- Job: the cross member at the far end of a rail carrier's welded frame. It ties the two wheel-bearing plates and takes part of the buffer's force.
- Datum: middle of the member, outer face, underside.
- Bearing plates: inner faces at x ±465, 270 high from the underside, running past the member on both sides.
- On top, at z 270: a 10 mm deck that carries a 40 kg tower.
- Underneath, at x -50: a pad 70 wide that brings in the buffer's 43 kN along y, normally shared with a second member, whose web stands 240 inward of this one's. The buffer's axis is 65 below the underside.
- A 30 mm shaft at x -320, z 75 must be drawn out lengthwise through this member. Its last bearing sits 266 inward of the outer face. A 50 mm wheel axle crosses its way 180 beyond the outer face, at z 105.
- Cables pass at x 250, z 75, in an edge ring for a 56 mm hole.
- A sensor block sits on the inner face, with screws at x -220 and -20, z 45.
- A chain guard stands 178 inward of the outer face.
- Quantity: 120 a year.

The member has to close the frame over its full height and still let a shaft and a cable bundle through. A folded channel does both from one sheet: S235, 8 mm thick, 270 high and 930 long, laser-cut with its large holes and bent with 10 mm inside radii.

The 120 mm flanges point inward, where 58 mm remain to the chain guard. They give the deck and the buffer's pad flat faces to weld to, and they stiffen the member against the buffer. If it took all 43 kN near midspan, the moment would be 43 kN x 930 / 4 = 10 kN m, about 164 MPa in plain bending; shared, it is half of that. But the pad pushes on the lower flange, not at mid-height. If the lower half of the section carried the shared force alone, it would be back at 164 MPa. The buffer's low axis adds 43 kN x 65 = 2.8 kN m, which the two webs take as 12 kN up and down, some 8 MPa more. That stays under the 235 MPa at which S235 yields; the whole 43 kN on the lower half, at about 330 MPa, would not, so the member relies on the second one.

The shaft gets a 45 mm hole, 7.5 mm of room all round, so it can be steered out by hand. Drawn straight, it would strike the wheel axle by 10 mm; tilted in its last bearing, it dips up to 7.5 mm here and 12.6 mm at the axle, and passes under. The cable hole is 56 mm for its ring. The sensor block's two M5 threads are tapped straight into the 8 mm web, so no nuts are needed behind it.

The model, in build123d:

```python
"""Rear channel. The conveyor's cross shaft is drawn in and out through its hole."""

from build123d import *

RAIL_TOP = 260  # running face of the aisle rails
FRAME_BOTTOM = RAIL_TOP + 20
FRAME_TOP = 550
BEAM_IN = 485  # inner faces of the side beams
PLATE_T = 20
PLATE_IN = BEAM_IN - PLATE_T
CHANNEL_T, CHANNEL_R = 8, 10
END_FLANGE = 120
RUN_X = -250
CABLE_Z = 355
CABLE_HOLE = 56
JUNCTION_X = -120
JUNCTION_Z = 325
JUNCTION_SCREWS = 200
CROSS_X = 320
CROSS_Z = 355
CROSS_HOLE = 45
SIDES = (-1, 1)
FACING = {"+z": Rot(0, 0, 0), "-z": Rot(180, 0, 0), "+x": Rot(0, 90, 0), "-x": Rot(0, -90, 0), "+y": Rot(-90, 0, 0), "-y": Rot(90, 0, 0)}
HANGING = (Align.CENTER, Align.CENTER, Align.MAX)


def at(x, y, z, way="+z", turn=0):
    """A place whose own z axis points the given way."""
    return Pos(x, y, z) * FACING[way] * Rot(0, 0, turn)


def drill(d, depth, *places):
    with Locations(*places):
        Cylinder(d / 2, depth, align=HANGING, mode=Mode.SUBTRACT)


def folded(plane, path, t, r):
    """Section of a bent sheet; it lies to the left of the path, with inside radius r."""
    points = [Vector(p) for p in path]
    ways = [(b - a).normalized() for a, b in zip(points, points[1:])]
    lefts = [Vector(-w.Y, w.X) * t for w in ways]
    other = [points[0] + lefts[0], *(p + (a + b) / (1 + a.dot(b) / t**2) for p, a, b in zip(points[1:], lefts, lefts[1:])), points[-1] + lefts[-1]]
    with BuildSketch(plane) as sketch:
        with BuildLine():
            Polyline(*points, *other[::-1], close=True)
        make_face()
        for near, far, a, b in zip(points[1:], other[1:], ways, ways[1:]):
            outside, inside = (near, far) if a.cross(b).Z > 0 else (far, near)
            fillet(sketch.vertices().sort_by_distance(outside)[0], r + t)
            fillet(sketch.vertices().sort_by_distance(inside)[0], r)
    return sketch.sketch


def channel_section(height, flange):
    return folded(Plane.YZ, [(flange, height), (0, height), (0, 0), (flange, 0)], CHANNEL_T, CHANNEL_R)


JUNCTION_HOLES = [at(JUNCTION_X + s * JUNCTION_SCREWS / 2, 0, JUNCTION_Z - FRAME_BOTTOM, "-y") for s in SIDES]

with BuildPart() as channel:
    extrude(channel_section(FRAME_TOP - FRAME_BOTTOM, END_FLANGE), PLATE_IN, both=True)
    drill(CROSS_HOLE, CHANNEL_T, at(-CROSS_X, 0, CROSS_Z - FRAME_BOTTOM, "-y"))
    drill(CABLE_HOLE, CHANNEL_T, at(-RUN_X, 0, CABLE_Z - FRAME_BOTTOM, "-y"))
    drill(5, CHANNEL_T, *JUNCTION_HOLES)

result = channel.part
```
